Background: a folding arm that holds one motor and rotor of a toy quadcopter. Datum: hinge axis; x along the arm, y toward the side it folds to (clockwise from above), z up from the underside of the cover, which is 0.9 mm thick, so the arm's own rim starts at z 0.9.
- Hinge post 5.47 mm, tapering to 5.26; shoulder z 5.3, ribs above at z 13.2. Swing 118.5°. The body's stops meet flanks at y -11.5 (open) and y 0.1 (folded).
- Sprung leaf, 4.2 from the axis, groove 0.45 deep with 45° flanks, above z 11.4: at -74.5° open, 167° folded.
- Rotor axis x 77, y -5.7. Bushes 3 mm, 2 long, flanges seated at z 5.8 and 17.6. Blades sweep above z 19.
- Crown wheel 15.4 across, below z 5.3.
- Motor 8 x 16, axis z 6.3, face 10.2 from the rotor axis; 1.4 W of heat.
- Two 0.8 mm leads pass up beside the post.
- A cover closes the underside with 1.4 mm screws.
- Lift 0.44 N; rotor reaction 4.6 mN·m toward folded.
- 300,000 a year.

Motor, gears and leads all go in from below, so the arm is an upside-down trough, injection moulded in ABS with 1 mm walls. It is 11.6 mm wide, which puts a flank on each stop.

The trough widens into a pod for the crown wheel. A tube through the pod's roof carries both bushes. Its bores are 2.96 mm for a press fit, and its ends are the flange seats, so one moulding sets the bearings' height. Two ribs pinch the motor by 0.09 mm, and stops in front and behind keep it from sliding. Six vents lie above and just behind it.

At the root the underside steps up 4.4 mm to a ring, bored 5.65 mm at the bottom and tapering with the post, so the play stays at 0.18 mm. A slot beside the bore passes the leads. Two small lobes on the ring enter the leaf's groove when the arm is open or folded. Each is set 0.2 mm short of the groove's middle, so the flank pushes the arm onto its stop.

The model, in build123d:

```python
"""Rear left arm. It is built in the brief's coordinates as the right arm, then mirrored: in the finished solid y points away from the side it folds to, and the rotor axis is at y +5.7."""

import functools
import math
from build123d import *

ARM_WALL = 1.0
THIN = 0.9  # the cover's thickness, for which the arm's rim is cut back
SLOPE = math.tan(math.radians(0.75))  # draft
PILOT, PILOT_DEPTH = 1.1, 4.5  # for the 1.4 tapping screws
BOSS = 3.2
OFFSET = 5.7  # the centre line passes outside the hinge
ARM_HALF = 5.8
ROOT_LOW, ROOT_TOP, COLLAR_TOP = 4.4, 11.2, 13.2
STEP_AT, STEP_RUN, STEP_SKEW = 17.0, 3.7, 0.6
CREST, NECK = 17.3, 13.3  # the arm's height at the step and at the pod
EYE_R = 5.6
COLLAR_R = 3.9
EYE_BORE = 5.65
HUB_LOW = 5.4
HEEL = [(-3.0, -4.4), (7.0, -OFFSET - ARM_HALF)]
THROAT = [(9.5, ARM_HALF - OFFSET), (3.4, 4.2)]
ARM_SCREWS = (13.2, 42.0)
LEAD_ANGLE = 8
LEAD_HOLE = (1.6, 2.4)
LOBE_R = 0.5
LOBE_FLARE = 25
SEAT_OFF = 0.2
PAIRS = {  # hinge, height, length, angle open, angle of folding; the detent's side, its lobes' radius and heights, how deep they sink and on what flank, and its leaf's thickness, width, root and angle of bending
    "front": dict(end=-1, x=-21.8, y=21.2, z=28.3, length=73.5, open=62.0, fold=116.0, detent=270, lobe=6.6, lobe_z=(ROOT_LOW + THIN, 7.9), sink=0.5, flank=53, leaf=(1.5, 9.0), root=19.4, bend=4.5),
    "rear": dict(end=1, x=36.3, y=21.6, z=3.0, length=77.0, open=59.5, fold=118.5, detent=345, lobe=4.9, lobe_z=(ROOT_TOP - 0.1, COLLAR_TOP), sink=0.3, flank=45, leaf=(1.2, 7.0), root=20.2, bend=5.5),
}
POD_R, POD_TIP, POD_STEP = 10.5, 12.5, 8.8
DRUM_R, DRUM_LEDGE, POD_TOP = 9.3, 14.7, 17.2
EAR, EAR_D, EAR_STEP, EAR_TOP = (-11.3, 6.5), 4.4, 10.0, 12.0
TIP_SCREW = 10.3
POD_SCREWS = [(TIP_SCREW, 0), EAR, (EAR[0], -EAR[1])]
TOP_VENTS = (-18.0, -22.8, -27.6)
MOTOR_D = 8.0
MOTOR_L = 16.0
MOTOR_X = 10.2
MOTOR_Z = 6.3
SADDLES = (-12.6, -25.1)
BUSH_D = 3.0
BUSH_L = 2.5
TUBE_Z = (5.8, 17.6)  # the bearing tube's ends, on which the flanges seat
PRESS, CRUSH = 0.04, 0.09  # interference of a plain seat, and across the motor's saddles
SIDES = (-1, 1)
CUT, KEEP = Mode.SUBTRACT, Mode.INTERSECT


def both(half):
    """A whole outline from its right half."""
    return [*half, *((p[0], -p[1], *p[2:]) for p in half[::-1] if p[1])]


def mirrored(points):
    """Each point on both sides."""
    return [(x, s * y) for x, y in points for s in SIDES]


def rect(x0, x1, y0, y1, r=0):
    return [(x0, y0, r), (x1, y0, r), (x1, y1, r), (x0, y1, r)]


def oval(x, y, length, width):
    return rect(x - length / 2, x + length / 2, y - width / 2, y + width / 2, 0.47 * min(length, width))


def outline(points, z=0.0, inset=0.0):
    """A closed wire through corners (x, y, radius), moved in by inset."""
    p = [Vector(q[0], q[1], z) for q in points]
    hand = math.copysign(1, sum(p[k - 1].cross(p[k]).Z for k in range(len(p))))
    ends = []
    for k, q in enumerate(points):
        a, b = (p[k] - p[k - 1]).normalized(), (p[(k + 1) % len(p)] - p[k]).normalized()
        turn = math.atan2(a.cross(b).Z, a.dot(b))
        left = Vector(-a.Y - b.Y, a.X + b.X).normalized()
        corner = p[k] + left * (hand * inset / math.cos(turn / 2))
        if len(q) > 2 and q[2]:
            r = max(q[2] - inset * hand * math.copysign(1, turn), 0.2)
            run = r * abs(math.tan(turn / 2))
            ends.append((corner - a * run, corner + left * math.copysign(r / math.cos(turn / 2) - r, turn), corner + b * run))
        else:
            ends.append((corner,))
    edges = []
    for last, this in zip(ends[-1:] + ends, ends):
        edges.append(Edge.make_line(last[-1], this[0]))
        if len(this) == 3:
            edges.append(Edge.make_three_point_arc(*this))
    return Wire(edges)


def prism(points, z0, z1, inset=0.0, true_at=None, slope=SLOPE):
    """An outline drawn from z0 to z1, narrowing by the draft; it has its size at z0 or at true_at."""
    at, way = z0 if true_at is None else true_at, math.copysign(slope, z1 - z0)
    return Solid.make_loft([outline(points, z, inset + way * (z - at)) for z in (z0, z1)], ruled=True)


def plate(points, z0, z1, inset=0.0):
    return Solid.extrude(Face(outline(points, z0, inset)), (0, 0, z1 - z0))


def across(points, y0, y1, inset=0.0, skew=0.0):
    """An outline in x and z, drawn along y."""
    return Solid.extrude(Face(outline(points, -y0, inset)).rotate(Axis.X, 90), (skew * (y1 - y0), y1 - y0, 0))


def along(points, x0, x1, inset=0.0):
    """An outline in y and z, drawn along x."""
    return Solid.extrude(Plane.YZ * Face(outline(points, x0, inset)), (x1 - x0, 0, 0))


def rod(x, y, z0, z1, d):
    return Solid.make_cylinder(d / 2, abs(z1 - z0), Plane((x, y, min(z0, z1))))


def taper(x, y, z0, z1, d, d1=None):
    """A boss or cored hole, d across at z0, narrowing by the draft or to d1."""
    d1 = d - 2 * SLOPE * abs(z1 - z0) if d1 is None else d1
    return Solid.make_cone(d / 2, d1 / 2, abs(z1 - z0), Plane((x, y, z0), x_dir=(1, 0, 0), z_dir=(0, 0, z1 - z0)))


def pilot(x, y, z0, z1):
    """A tapping screw's hole with its lead-in."""
    return [taper(x, y, z0, z1, PILOT), taper(x, y, z0, z0 + math.copysign(0.2, z1 - z0), 1.4, PILOT - 0.04)]


def arm_plan(length):
    return [*HEEL, (length - 4, -OFFSET - ARM_HALF), (length - 4, ARM_HALF - OFFSET), (*THROAT[0], 5), THROAT[1]]


def pod_plan(length):
    """The egg: a round gear room drawn out to the tip screw."""
    half = [(-POD_R, POD_R * 0.414, POD_R - 0.1), (-POD_R * 0.414, POD_R, POD_R - 0.1), (POD_R * 0.36, POD_R, POD_R - 0.3), (POD_TIP, 4.0, 7)]
    return [(length + x, y - OFFSET, r) for x, y, r in both(half)]


def stepped(profile, inset=0.0):
    """A side outline, given at the arm's outer face, drawn across it along the slanted step."""
    reach = 12
    return across([(x - STEP_SKEW * reach, z) for x, z in profile], -OFFSET - ARM_HALF - reach, reach + 5, inset, STEP_SKEW)


def step_line(z):
    return [(-40, ROOT_LOW + z), (STEP_AT + 0.6 * z, ROOT_LOW + z), (STEP_AT + STEP_RUN + 0.6 * z, z), (130, z)]


def under_arm(z):
    """All below the arm's stepped underside, raised by z."""
    return stepped([*step_line(z), (130, -40), (-40, -40)])


@functools.cache
def arm_skin(length, inset=0.0):
    """Beam, eye and pod as one solid that runs on below the rim."""
    rim, low = ROOT_LOW + THIN, -1 - inset
    ramp = STEP_AT + 0.2 * inset
    roof = stepped([(-30, -9), (-30, ROOT_TOP), (ramp - 1, ROOT_TOP), (ramp + STEP_RUN, CREST), (length - 14, NECK), (110, NECK), (110, -9)], inset)
    with BuildPart() as skin:
        add(prism(arm_plan(length), low, 25, inset, rim))
        add(taper(0, 0, low, 25, 2 * (EYE_R - 0.95 * inset + SLOPE * (rim - low))))
        add(roof, mode=KEEP)
        if not inset:
            fillet([e for e in skin.edges() if e.length > 20 and e.center().Z > NECK], 0.8)
        add(prism(pod_plan(length), low, POD_STEP - inset, inset, THIN))
        with BuildSketch(Plane.XZ.offset(OFFSET)):
            r = DRUM_R - inset
            drum = [(0, 2), (r, 2), (r - 0.2, DRUM_LEDGE - inset), (r - 0.7, DRUM_LEDGE - inset), (r - 0.75, POD_TOP - 1.1 - inset / 2), (r - 2.2 + inset / 2, POD_TOP - inset), (0, POD_TOP - inset)]
            Polygon(*[(length + x, z) for x, z in drum], align=None)
        revolve(axis=Axis((length, -OFFSET, 0), (0, 0, 1)))
    return skin.part


def motor_cradle(length):
    """Two saddles that pinch the can, and a stop before and behind it."""
    face, y = length - MOTOR_X, -OFFSET
    ribs = [prism(rect(length + x - 0.6, length + x + 0.6, y - 7, y + 7), CREST, MOTOR_Z - 1.5) for x in SADDLES]
    ribs += [prism(rect(x0, x1, y - 0.65, y + 0.65), POD_TOP, MOTOR_Z + 2.3, true_at=MOTOR_Z + 2.3) for x0, x1 in ((face + 0.1, length - 2), (face - MOTOR_L - 1.3, face - MOTOR_L - 0.1))]
    half = (MOTOR_D - CRUSH) / 2
    can = along([(y - half, 0), (y + half, 0), (y + half, MOTOR_Z + MOTOR_D / 2, half - 0.01), (y - half, MOTOR_Z + MOTOR_D / 2, half - 0.01)], face - MOTOR_L, face)
    return [(rib & arm_skin(length, ARM_WALL / 2)) - can for rib in ribs]


def lobes(pair):
    """One lobe lies in the leaf's groove when the arm is open, the other when it is folded; each stops short of the middle, so that the flank presses the arm onto its stop."""
    r, top = pair["lobe"] - LOBE_R, pair["lobe_z"][1]
    short = math.degrees(SEAT_OFF / r)
    lead_in = taper(0, 0, top - 3, top, 2 * (pair["lobe"] + 2.4), 2 * (pair["lobe"] - 0.6))
    apex, flare = r + LOBE_R / math.sin(math.radians(LOBE_FLARE)), math.tan(math.radians(LOBE_FLARE))
    lobe = plate(both([(r - 0.9, (apex - r + 0.9) * flare), (apex, 0, LOBE_R)]), *pair["lobe_z"]) & lead_in
    return [lobe.rotate(Axis.Z, pair["detent"] - pair["open"] - a) for a in (-short, pair["fold"] + short)]


@functools.cache
def arm(name):
    pair = PAIRS[name]
    length, roof = pair["length"], POD_TOP - THIN / 2
    with BuildPart() as part:
        add(arm_skin(length))
        add([taper(length + x, y - OFFSET, 0, top, d) for x, y in POD_SCREWS[1:] for top, d in ((EAR_STEP, EAR_D), (EAR_TOP, BOSS + 0.2))])
        add(arm_skin(length, ARM_WALL) - [taper(length + x, y - OFFSET, EAR_TOP - 1, -3, EAR_D - 0.6) for x, y in POD_SCREWS[1:]], mode=CUT)
        add(taper(length + TIP_SCREW, -OFFSET, POD_STEP - 0.4, 0, BOSS + 0.2))
        add(under_arm(THIN), mode=CUT)
        # Bearing tube, which stands out of the drum as a low boss
        add([*(taper(length, -OFFSET, roof, z, BUSH_D + 2.4) for z in TUBE_Z), *motor_cradle(length)])
        add(taper(length, -OFFSET, TUBE_Z[0], TUBE_Z[1] - BUSH_L + 0.1, BUSH_D - 0.5), mode=CUT)
        for z, way in zip(TUBE_Z, (1, -1)):
            add([rod(length, -OFFSET, z, z + way * BUSH_L, BUSH_D - PRESS), taper(length, -OFFSET, z, z + way * 0.25, BUSH_D + 0.3, BUSH_D - 0.1)], mode=CUT)
        # Hinge hub, tied by ribs to the wall that meets the stop
        add(taper(0, 0, ROOT_TOP - 0.5, HUB_LOW, 2 * (EYE_R - 0.6)))
        add([taper(0, 0, ROOT_TOP - 0.5, COLLAR_TOP, 2 * COLLAR_R), *lobes(pair)])
        x, wall = ARM_SCREWS[0], 0.5 - OFFSET - ARM_HALF
        for rib in ([(3, -3.2), (x, -OFFSET - 0.6), (x, -OFFSET + 0.6), (3, -2)], rect(x - 0.6, x + 0.6, wall, -OFFSET)):
            add(prism(rib, ROOT_TOP - 0.5, ROOT_LOW + 2))
        add([taper(0, 0, HUB_LOW, COLLAR_TOP, EYE_BORE), taper(0, 0, HUB_LOW, HUB_LOW + 0.3, EYE_BORE + 0.4, EYE_BORE - 0.1)], mode=CUT)
        add(prism(oval(COLLAR_R + LEAD_HOLE[0] / 2 + 0.05, 0, *LEAD_HOLE), HUB_LOW - 0.1, ROOT_TOP + 0.1, true_at=ROOT_TOP - 2).rotate(Axis.Z, LEAD_ANGLE), mode=CUT)
        # Screw bosses and vents
        for x, low, floor in zip(ARM_SCREWS, (ROOT_LOW + 1.9, 1.9), (ROOT_TOP - ARM_WALL - 0.1, 1.9 + PILOT_DEPTH)):
            add(taper(x, -OFFSET, CREST, low, BOSS + 0.2) & arm_skin(length, THIN / 2))
            add(pilot(x, -OFFSET, low, floor), mode=CUT)
        for (x, y), top in zip(POD_SCREWS, (POD_STEP, EAR_TOP, EAR_TOP)):
            add(pilot(length + x, y - OFFSET, THIN, top - 1.5), mode=CUT)
        add([plate(oval(length + x, y - OFFSET, 3.0, 2.1), NECK - 1.5, CREST) for x, y in mirrored((x, 2.5) for x in TOP_VENTS)], mode=CUT)
    return part.part


part = arm("rear")

with BuildPart() as piece:
    add(part)
    mirror(about=Plane.XZ, mode=Mode.REPLACE)

result = piece.part
```
